- Job: carry the push of a carriage inside a closed base up through a slot to the pivot of a leg-support strut.
- Datum: the pivot axis, horizontal and across the travel. Heights are measured from it.
- Pivot: an 8 mm pin in flanged bushes of 10 mm outside diameter with 1 mm flanges, in a fork 6.4 mm wide. The fork's floor is 26 mm from the pin and swings about 60°.
- Carriage: a vertical rib face from 45 to 35 mm below the pivot, 58 mm long and centred under it along the travel. The face stands 2 mm to one side of the slot's centre line, which is also the fork's middle.
- Slot: two soft lips touch on the centre line, with their tops 15 mm below the pivot. They bend aside for whatever passes, and should open as little as possible.
- Load: 392 N along the travel at the pivot. At the motor's peak the carriage's nut pushes with 756 N, of which friction leaves 616 N at the pivot.
- Wiped with disinfectant; 400 a year.

The lips want a thin part and the fork fixes how thin: 6.4 mm less two bush flanges and side play leaves 4 mm. Stainless 304 needs no coating that the lips could rub off. A flat outline at this volume is laser cut, and only the 10 mm bush seat is reamed.

The eye has a 10 mm radius, 5 mm of metal round the bush. The neck stays 20 mm wide down to the lips' tops, so they open over a short length there. Below, it widens to 44 mm at the rib. The laser leaves the edges square, and such corners would scrape the lips at every stroke. So a corner-rounding cutter then gives them a 1 mm radius on both sides, from the eye down to the rib.

In its own plane the plate is strong. At the foot of the neck, less its rounded corners, 392 N x 15 mm gives 23 MPa, and the peak of 616 N gives 36 MPa.

The wide foot is for the screws. Two 5.5 mm holes, 30 mm apart and 40 mm below the pivot, take M5. The tilting moment asks 392 x 40 / 30 = 520 N of each.

CAD program (FreeCAD, mm):

```python
"""Blade, laid flat: the pivot's axis is Z through the origin, X runs along the travel, Y is up, and the plate lies from z = 0 to 4.
STRUT_PIVOT, CARRIAGE_Z and RIB_TOP are places in the base, with heights from the surface that it stands on."""

import FreeCAD as App
import Part
from FreeCAD import Vector

SIDES = (-1, 1)
STRUT_PIVOT = (233, 85)
CARRIAGE_Z = (15, 40)
RIB_TOP = 50
BLADE_T, BLADE_W, BLADE_EYE, BLADE_SCREW_X = 4, 44, 10, 15
BUSH_D = 10
BLADE_ROUND = 1                     # the edges' radius, which spares the lips

Z = Vector(0, 0, 1)


def hole(at, way, d, depth):
    """A round hole, at its finished size."""
    return Part.makeCylinder(d / 2, depth + 1, at - way, way)


BLADE_SCREW_Z = (CARRIAGE_Z[1] + RIB_TOP) / 2


def bush_seat(t, at=(0, 0)):
    return hole(Vector(*at, t), -Z, BUSH_D, t + 2)


def blade_flat():
    foot, top = CARRIAGE_Z[1] - STRUT_PIVOT[1], RIB_TOP - STRUT_PIVOT[1]
    points = [Vector(x, y, 0) for x, y in (
        (BLADE_EYE, 0), (BLADE_EYE, -15), (BLADE_W / 2, top), (BLADE_W / 2, foot),
        (-BLADE_W / 2, foot), (-BLADE_W / 2, top), (-BLADE_EYE, -15), (-BLADE_EYE, 0))]
    edges = [Part.LineSegment(a, b).toShape() for a, b in zip(points, points[1:])]
    edges.append(Part.Arc(points[-1], Vector(0, BLADE_EYE, 0), points[0]).toShape())
    return Part.Face(Part.Wire(edges))


BLADE_HOLES = [bush_seat(BLADE_T), *[hole(Vector(i * BLADE_SCREW_X, BLADE_SCREW_Z - STRUT_PIVOT[1], BLADE_T), -Z, 5.5, BLADE_T + 1) for i in SIDES]]
t = BLADE_T

part = blade_flat().extrude(Z * t)
# both sides' outlines; the foot on the rib stays square
outlines = [e for e in part.Edges if abs(e.CenterOfMass.z - t / 2) > t / 4]
part = part.makeFillet(BLADE_ROUND, [e for e in outlines if e.CenterOfMass.y > RIB_TOP - STRUT_PIVOT[1]])

result = part.cut(BLADE_HOLES)
Part.show(result)
```
